Each landing leg of a drone ends in a sleeve that has to be fixed under the frame; this piece joins them. The datum is the point where the leg's axis meets the piece's lower face, x outboard.

The aluminium sleeve is 31.75 mm across with a 4 mm wall. It arrives from below, leaning 26.5 degrees outboard, and is welded on. Above lies a deck 1.21 mm thick, with M3 threads beyond it at x = -16.7 and 18.3, y = ±20.5. A battery tray begins at x = -24.7; outboard there is room.

In a landing the ground pushes up with 412 N, 169 mm outboard of the datum. Metal beside the weld may see 96 MPa. Wet grass and grit reach it. Two per aircraft, 200 a year.

The landing load tries to peel the inboard edge off the deck. About the outboard edge, 412 N x 144 mm = 59 N m, and the inboard screws stand 42 mm from that edge, so each pulls with about 710 N.

Between such a screw and the weld is a lever of about 10 mm. Over a strip some 20 mm wide, a 7.94 mm plate then sees about 33 MPa. Half the thickness would give about 130 MPa, too much beside a weld. The plate is therefore 7.94 mm 6061-T6, which welds well to the sleeve.

It measures 49 x 56 mm with 7 mm corners and ends 1 mm short of the tray. The outline and a 22 mm middle opening are laser-cut. The four 3.4 mm screw holes are drilled in a jig, so that they meet the threads. Paint follows the welding.

The part in build123d (millimetres):

```python
"""Leg flange."""

from math import cos, radians, sin
from build123d import *

SIDES = (1, -1)
THIN = 1.21
PLATE = 7.94
M3_CLEAR = 3.4
ARM_Z = 387
SOCKET_AT = ((72, 88, 103, 138), (72, 168), (72, 168))  # from the aircraft's middle to the threaded sockets that hold the frame's arms above the deck; the first row is for the arm over a leg
SOCKET_DOWN = 24
SOCKET_SCREW_Y = 20.5
DECK_TOP = ARM_Z - SOCKET_DOWN
DECK_Z = DECK_TOP - THIN
TUBE_OD = 28.575
SKID_X = 289
LEG_LEAN = 26.5
SKID_Z = TUBE_OD / 2
LEG_FLANGE_Z = DECK_Z - PLATE
SLEEVE_TO = (LEG_FLANGE_Z - SKID_Z) / cos(radians(LEG_LEAN))
LEG_TOP_X = SKID_X - SLEEVE_TO * sin(radians(LEG_LEAN))
LEG_FLANGE_X, LEG_FLANGE_W, LEG_SCREW_X = (96, 145), 56, SOCKET_AT[0][2:]  # all four screws go into arm sockets
LEG_FLANGE_HOLES = [(x - LEG_TOP_X, s * SOCKET_SCREW_Y) for x in LEG_SCREW_X for s in SIDES]


def leg_flange_outline():
    with BuildSketch() as outline:
        with Locations((sum(LEG_FLANGE_X) / 2 - LEG_TOP_X, 0)):
            RectangleRounded(LEG_FLANGE_X[1] - LEG_FLANGE_X[0], LEG_FLANGE_W, 7)
        Circle(11, mode=Mode.SUBTRACT)
    return outline.sketch


with BuildPart() as flange:
    with BuildSketch():
        add(leg_flange_outline())
        with Locations(*LEG_FLANGE_HOLES):
            Circle(M3_CLEAR / 2, mode=Mode.SUBTRACT)
    extrude(amount=PLATE)

result = flange.part
```
